- Locks one axis of a camera gimbal for carrying. It slides along a radius of the motor's rotor; all positions are radii from the motor axis.
- Guide in the rotor: 4.0 mm bore from 15.6 to 25.5.
- Fixed crown: wall from 12.0 to 13.5, with notches 3.65 mm wide at their floor.
- Travel 2 mm. Released, it must clear the crown; locked, it must cross the whole wall.
- A ball plunger, M3, stands square to the bore at 21.5. Its face is 1.55 mm from the bolt's axis, and its ball reaches 0.3 mm further at 5 to 7 N. It must hold both positions.
- A knob sits on the outer end, its foot at 27.6 when released.
- Load: a badly balanced 6 kg camera gives 2.1 N m, so 162 N at the crown. On one axis a steel stop lug also strikes the released tip.
- 36,000 a year.

Ball and lug both strike the same spots, so the bolt is turned from 420 stainless and hardened to 48 HRC.

Released, the tip ends at 13.8 mm, 0.3 mm clear of the crown. Locked, it ends at 11.8 mm and spans the wall. The tip is 3.5 mm thick to enter the notch, and only 2 mm long, so the thicker land behind it stays outside the crown.

The neck, 3 mm thick and 5 mm long, does three jobs. It makes room for the plunger, keeps the bolt captive, and sets the travel: 5 mm less the plunger's 3 mm leaves 2 mm. Two grooves, 2 mm apart and 2.5 mm thick at their floor, take the ball.

Locked, a 3.9 mm land bears at each end of the guide. The inner groove is the weakest section: about 255 N mm there gives 166 MPa, which is little for this steel. A 2 mm stem, 3 mm long, takes the knob.

The model, in CadQuery:

```python
"""Lock bolt. Hardened. On the roll motor its released tip also meets the lug of the stop ring."""

import cadquery as cq

LOCK_D = 4
LOCK_NECK = 3
LOCK_TIP = 3.5
LOCK_TRAVEL = 2
DETENT_R = 21.5
LOCK_NOSE = 13.8
KNOB_R = 27.6
KNOB_STEM = (2, 3)


def turned(profile):
    """A profile of (radius, z) turned about z."""
    return cq.Workplane("XZ").polyline(profile).close().revolve(360, (0, 0), (0, 1))


def bolt_profile():
    """Along the hub's radius, drawn released: tip, land, neck with two detents, land, stem for the knob."""
    r, neck, tip = LOCK_D / 2 - 0.05, LOCK_NECK / 2, LOCK_TIP / 2
    start, end = DETENT_R - 1.5, DETENT_R + 1.5 + LOCK_TRAVEL
    detents = [p for s in (DETENT_R, DETENT_R + LOCK_TRAVEL) for p in ((neck, s - 0.55), (neck - 0.25, s - 0.2), (neck - 0.25, s + 0.2), (neck, s + 0.55))]
    shoulder, stem, stem_end = LOCK_NOSE + LOCK_TRAVEL, KNOB_STEM[0] / 2, KNOB_R + KNOB_STEM[1]
    return [(tip - 0.2, LOCK_NOSE), (tip, LOCK_NOSE + 0.2), (tip, shoulder), (r, shoulder), (r, start), (neck, start), *detents, (neck, end),
            (r, end), (r, KNOB_R), (stem, KNOB_R), (stem, stem_end - 0.3), (stem - 0.3, stem_end)]


profile = bolt_profile()
result = turned([(0, profile[0][1]), *profile, (0, profile[-1][1])])
```
